Front wall of a robot's pipe gripper. It joins the two sides and carries a funnel and two arms that knock against large balls, so it gets hit often. Drivers should see the pipe behind it.

Positions in mm, (x from the middle, z up from the lower screws):

- Corner bars behind it: M4 threads at (±55, 0) and (±55, 46).
- Side plates: inner faces x ±60, outer faces x ±66.35. Below z -12 they run on forward, past this wall.
- A turning roller, which crosses the wall's own plane, reaches up to z -16.5.
- Arms, 3 thick, lie on the rear face. Each is held by a 5.2 rivet hole at (±78, 173) and by the funnel's screws.
- Funnel walls behind the arms: 4.2 screws at (±74.7, 121.6) and (±115.4, 165.7).
- Yearly need: one.

Repeated knocks and a clear view both point to polycarbonate. It flexes and springs back where thin aluminium would stay bent, and acrylic would crack. The wall is flat, so it is routed from 3 mm sheet.

The lower end is 118 mm wide, to pass between the side plates, and stops 1.5 mm above the roller. From z -6 it widens to 140 mm and covers the plates' front edges. Higher up it flares at about 47° to 262 mm, following the line of the funnel screws, so that arms and funnel are backed over their whole fixing. The top edge dips in the middle.

Each arm is held at three points, two screws and a rivet, so it can't swing about any one of them. Holes are 4.5 mm for the screws and 5.2 mm for the rivets. The screws go in dry, because threadlocker cracks polycarbonate.

CAD program (build123d, mm):

```python
"""Web, drawn flat with its rear face on z = 0. Heights run along y, and are 534 at the lower screws."""

import math
from build123d import *

Z = Vector(0, 0, 1)


def polar(centre, radius, angle):
    return centre[0] + radius * math.cos(math.radians(angle)), centre[1] + radius * math.sin(math.radians(angle))


def pair(distance):
    return -distance, distance


def grid(us, vs):
    return [(u, v) for u in us for v in vs]


def both_sides(spots):
    return spots + [(-x, *rest) for x, *rest in spots[::-1]]


SHEET = 3
HOLE = 5.2
HOLE_M4 = 4.5
LEAD_IN = 0.5
HEAD_X = 60
STEM_X = 70
STEM_STRIP = (10, 14)
STEM_FRONT_SCREWS = (534, 580)
ARM_ROOT, ARM_KNEE = (71, 642), (131, 707)  # (x, z)
ARM_ANGLE = math.degrees(math.atan2(ARM_KNEE[1] - ARM_ROOT[1], ARM_KNEE[0] - ARM_ROOT[0]))
FUNNEL_L, FUNNEL_W, FUNNEL_DROP, FUNNEL_BOLTS = 92, 13, 3.5, 60  # the two faces close to a throat just inside the head plates
FUNNEL = polar(polar(ARM_ROOT, FUNNEL_L / 2 - FUNNEL_DROP, ARM_ANGLE), FUNNEL_W / 2, ARM_ANGLE + 90)
ARM_BOLTS = [polar(FUNNEL, d, ARM_ANGLE) for d in pair(FUNNEL_BOLTS / 2)]
ARM_RIVET = (78, 707)


def outline(corners, radius=0):
    """A polygon with round corners; a third number is that corner's own radius."""
    if sum(a[0] * b[1] - a[1] * b[0] for a, b in zip(corners, corners[1:] + corners[:1])) < 0:
        corners = corners[::-1]
    with BuildSketch(mode=Mode.PRIVATE) as shape:
        Polygon(*[c[:2] for c in corners], align=None)
        for u, v, *own in corners:
            if r := own[0] if own else radius:
                fillet(shape.vertices().sort_by_distance((u, v, 0))[0], r)
    return shape.sketch


def plate(shape, thickness, holes=(), windows=(), seats=()):
    """A flat piece on z = 0. holes and seats: (diameter, spots); a seat has a lead-in on both faces."""
    with BuildPart() as part:
        extrude(shape, thickness, dir=Z)
        for window in windows:
            extrude(window, thickness, dir=Z, mode=Mode.SUBTRACT)
        for d, spots in (*holes, *seats):
            with Locations(*spots):
                Hole(d / 2)
        for d, _ in seats:
            chamfer(rims(part, d).filter_by(lambda e: e.is_closed), LEAD_IN)
    return part.part


def rims(part, *diameters):
    return part.edges().filter_by(GeomType.CIRCLE).filter_by(lambda e: any(abs(2 * e.radius - d) < 0.005 for d in diameters))


side = [(HEAD_X - 1, 519, 2), (HEAD_X - 1, 528, 3.5), (STEM_X, 528, 2), (STEM_X, ARM_ROOT[1] - 1, 4), (*ARM_KNEE, 6), (131, 754, 6), (64, 754, 6), (24, 716, 14)]

result = plate(outline(both_sides(side)), SHEET, [(HOLE, both_sides([ARM_RIVET])), (HOLE_M4, both_sides(ARM_BOLTS) + grid(pair(HEAD_X - STEM_STRIP[0] / 2), STEM_FRONT_SCREWS))])
```
